A vending kiosk has a welded frame under thin skins. This is the upright at a rear corner, and a service door hangs on it. Heights count from its foot.

- Rails of 40 mm square tube butt against its front side at 20, 812, 1,088.5 and 1,765.5 mm, and against its inner side at 20 and 1,765.5 mm (centre lines). One more, at 1,088.5 mm, stands 18.5 mm further forward: it touches the inner side over 21.5 mm, but is welded to the side rail.
- Three hinges sit on its rear side, centred at 228.5, 892.5 and 1,556.5 mm. Each has two M5 screws, 30 mm apart, on the post's middle line. A 1.5 mm skin lies flat between hinge and post.
- The door weighs about 20 kg, with its centre 0.35 m from the hinges. Appliances add about 500 N down the post.
- Room: 44 mm between side skin and door edge, and 1,785 mm in height.
- Indoors, moved often.
- 240 a year.

The rails that meet this post are 40 mm square, so the same tube, 40 × 40 × 2 in S235, gives flush joints that weld without packing. It leaves 4 mm of the 44 mm beside the door.

Strength is not the issue. The 500 N over about 300 mm² is under 2 MPa. If the door's whole moment of 20 × 9.81 × 0.35 = 69 Nm bent the post, its section modulus of 3,470 mm³ would see 20 MPa.

The hinge screws do need care: a 2 mm wall holds only 2.5 turns of M5. Six 7 mm holes, countersunk to 8 mm, therefore take flush rivet nuts, and the skin lies flat over them. The holes go through the rear wall only.

The post is sawn to 1,781.5 mm, about 4 mm short of the room above it, and drilled in a jig so that the three hinges line up. The two top rails therefore stand 4 mm above its end: their upper walls miss the post, and they are welded to it along their other three sides only.

The part in OpenSCAD (millimetres):

```openscad
// Rear post.

$fn = 96;

SIDES = [-1, 1];
DRILL_POINT = 0.5 / tan(59);

HEIGHT = 1960;
UNDERSIDE = 120;
SHEET = 1.5;
TUBE = 40;
TUBE_WALL = 2;
SKID = [100, 50, 4];
FRAME_FOOT = UNDERSIDE + SHEET + SKID[1];
FRAME_TOP = HEIGHT - 2 * SHEET;
HINGE_Z = [400, 1064, 1728];
HINGE_PITCH = 30;
HINGE_SCREW_Z = [for (z = HINGE_Z, s = SIDES) z + s * HINGE_PITCH / 2];
RIVET_NUT = [7, 8, 11];

POST_HEIGHT = FRAME_TOP - FRAME_FOOT - 4;

// A countersunk hole with a drill point, going up along z from its mouth.
module drill_shape(d, depth, sink) {
    r = d / 2;
    start = -1;
    rotate_extrude()
        polygon([
            [0, start],
            [sink / 2 - start, start],
            [r, sink / 2 - r],
            [r, depth],
            [0, depth + d * DRILL_POINT]
        ]);
}

module rounded_square(size, r) {
    offset(r = r)
        square(size - 2 * r, center = true);
}

module tube(size, wall, length) {
    linear_extrude(length)
        difference() {
            rounded_square(size, 2 * wall);
            rounded_square(size - 2 * wall, wall);
        }
}

difference() {
    tube(TUBE, TUBE_WALL, POST_HEIGHT);
    for (z = HINGE_SCREW_Z)
        translate([0, -TUBE / 2, z - FRAME_FOOT])
            rotate([-90, 0, 0])
                drill_shape(RIVET_NUT[0], 2 * TUBE_WALL, RIVET_NUT[1]);
}
```
